- Drives a travelling column along a fixed rack.
- Datum: the shoulder on a vertical reducer shaft, measured downwards.
- Shaft: 20 diameter with a 6 wide key, ending 36 below the shoulder. An end screw with a 23 washer pulls the part up against the shoulder.
- Rack: straight teeth, module 2, 20°, from 13 to 37 below the shoulder. Its pitch line is 24 from the shaft's axis.
- Force at the teeth: 1.75 kN steady, 4 kN peak, in both directions.
- Speed about 20 rpm; workshop dust.
- Yearly need: 20.

A pitch radius of 24 at module 2 means 24 teeth. The face is 24 wide, the same as the rack, so the whole rack tooth works.

At the 4 kN peak the tooth root sees roughly 4,000/(24 × 2 × 0.34) = 245 MPa, reversing. That calls for 42CrMo4 rather than plain carbon steel. The blank is turned and the teeth are hobbed.

A hub 36 across and 13 long fills the space between the teeth and the shaft's shoulder. The part is 37 long against 36 of shaft, so the washer clamps the pinion and not the shaft end. All but 1 mm of the teeth still sits over the shaft.

Peak torque is 4,000 × 0.024 = 96 N m, taken by a 6 mm keyway through the full length. Between the keyway's top corners and the tooth root 8.4 of metal remains. Square edges have a 0.5 lead-in.

CAD program (FreeCAD, mm):

```python
"""X pinion. z = 0 is its lower, toothed end; z points up, and the shaft's shoulder is at z = 37."""

import math
import FreeCAD as App
import Part
from FreeCAD import Vector


def polar(r, angle):
    return Vector(r * math.cos(math.radians(angle)), r * math.sin(math.radians(angle)), 0)


LEAD_IN = 0.5
MODULE = 2
X_PINION_TEETH = 24
TOOTH_PITCH = math.pi * MODULE
face, hub, length, bore, key, key_top = 24, 36, 37, 20, 6, 12.8
ORIGIN, AXIS = Vector(0, 0, 0), Vector(0, 0, 1)


def chamfered(profile, size=LEAD_IN):
    """An anticlockwise half section with a lead-in on each square outside corner."""
    points = []
    for a, b, c in zip(profile[-1:] + profile, profile, profile[1:] + profile[:1]):
        before, after = (b - a).normalize(), (c - b).normalize()
        if before.cross(after).y < -0.99:
            points += [b - before * size, b + after * size]
        else:
            points.append(b)
    return points


def turned(profile):
    points = chamfered(profile)
    section = Part.Face(Part.makePolygon(points + points[:1]))
    return section.revolve(ORIGIN, AXIS, 360)


BACKLASH = 0.1


def gear_teeth(teeth, face):
    """Involute gaps of 20 degrees, to be cut; a tooth points along +x."""
    pitch_r, angle = MODULE * teeth / 2, math.radians(20)
    base_r, root_r, out_r = pitch_r * math.cos(angle), pitch_r - 1.25 * MODULE, pitch_r + 1.1 * MODULE

    def flank(r, side):
        roll = math.acos(min(base_r / r, 1))
        half_tooth = (TOOTH_PITCH / 2 - BACKLASH) / (2 * pitch_r) + math.tan(angle) - angle - math.tan(roll) + roll
        return polar(r, side * (180 / teeth - math.degrees(half_tooth)))

    start_r = max(base_r, root_r)
    edges = []
    for side in (1, -1):
        edges.append(Part.Arc(flank(start_r, side), flank(pitch_r, side), flank(out_r, side)).toShape())
        if start_r > root_r:
            edges.append(Part.makeLine(flank(root_r, side), flank(start_r, side)))
    edges.append(Part.makeLine(flank(root_r, 1), flank(root_r, -1)))
    edges.append(Part.makeLine(flank(out_r, 1), flank(out_r, -1)))
    gap = Part.Face(Part.Wire(Part.sortEdges(edges)[0])).extrude(Vector(0, 0, face))
    return [gap.rotated(ORIGIN, AXIS, (k + 0.5) * 360 / teeth) for k in range(teeth)]


def gear_blank():
    tip = MODULE * (X_PINION_TEETH / 2 + 1)
    return [
        Vector(bore / 2, 0, 0),
        Vector(tip, 0, 0),
        Vector(tip, 0, face),
        Vector(hub / 2, 0, face),
        Vector(hub / 2, 0, length),
        Vector(bore / 2, 0, length),
    ]


# the blank's seam lies in a tooth gap and in the keyway, so it splits no face
part = turned(gear_blank()).rotated(ORIGIN, AXIS, 180 / X_PINION_TEETH)
part = part.cut(gear_teeth(X_PINION_TEETH, face))
part = part.cut(Part.makeBox(key_top, key, length, Vector(0, -key / 2, 0)))  # keyway to DIN 6885

result = part
Part.show(result)
```
